A wiper lever is pushed to and fro by a rod that ends in a snap-on plastic socket. This part is the ball between them. Heights are from the lever's front face.

- Lever: 4 mm plate with an 8.1 mm hole; the joint is permanent and must not turn or loosen.
- Ball: 12 mm, centre at height 9.5.
- Socket: its fingers close to 11.4 mm behind the ball, its lower edge is at height 5, and its closed end leaves 5.5 mm above the ball's centre. It tilts a few degrees.
- A rubber boot stands on the lever face round the part, 20 mm across inside.
- Worst load: 1,118 N sideways at the ball's centre, when a frozen blade holds the lever at 50 N m.
- Greased joint; the back of the lever is open to salt water.
- 50,000 a year.

Sideways load on a raised ball means bending, worst at the plate: 1,118 N × 9.5 mm = 10.6 N m. An 8 mm tail taking all of it alone would see 211 MPa. In practice a 15 mm collar bears on the lever and shares the load.

I choose 23MnB4 bolt steel. It is cold headed, which suits the number and leaves the tail soft enough to rivet. The tail fills the lever's hole and is headed over to 11.5 mm behind it.

Under the ball the neck narrows to 8 mm, which gives the socket's fingers room to close and the socket room to tilt. There the bending is 5.75 N m, or 114 MPa. Radii of 1.6 mm lead into the ball and the collar.

Heading cannot form the undercut, so ball and neck are turned. The tip is cut flat 4.8 mm above the centre, clear of the socket's end. Zinc covers the whole part.

CAD program (CadQuery, mm):

```python
"""Ball stud."""

from math import sqrt
import cadquery as cq

LEVER_T = 4
BALL_D = 12
BALL_HEIGHT, NECK_DEPTH, NECK_R = 9.5, 2, 1.6
STUD_COLLAR_D, STUD_TAIL_D, STUD_HEAD_D, RIVET_HEAD_T = 15, 8, 11.5, 1.5
RIVET_HEAD_FILLET = 0.8

r = BALL_D / 2
neck_r = r - NECK_DEPTH
rise = sqrt((r + NECK_R) ** 2 - (neck_r + NECK_R) ** 2)
neck_z = BALL_HEIGHT - rise
on_ball = ((neck_r + NECK_R) * r / (r + NECK_R), BALL_HEIGHT - rise * r / (r + NECK_R))
tip = (0.6 * r, BALL_HEIGHT + 0.8 * r)

grip = LEVER_T

stud = (
    cq.Workplane("XZ")
    .moveTo(0, tip[1])
    .lineTo(*tip)
    # ball, neck and collar
    .radiusArc(on_ball, r)
    .radiusArc((neck_r + NECK_R, neck_z - NECK_R), -NECK_R)
    .lineTo(STUD_COLLAR_D / 2, neck_z - NECK_R)
    .lineTo(STUD_COLLAR_D / 2, 0)
    # tail with its riveted head
    .lineTo(STUD_TAIL_D / 2, 0)
    .lineTo(STUD_TAIL_D / 2, -grip)
    .lineTo(STUD_HEAD_D / 2, -grip)
    .lineTo(STUD_HEAD_D / 2, -grip - RIVET_HEAD_T + RIVET_HEAD_FILLET)
    .radiusArc((STUD_HEAD_D / 2 - RIVET_HEAD_FILLET, -grip - RIVET_HEAD_T), RIVET_HEAD_FILLET)
    .lineTo(0, -grip - RIVET_HEAD_T)
    .close()
    .revolve(360, (0, 0, 0), (0, 1, 0))
)

result = stud
```
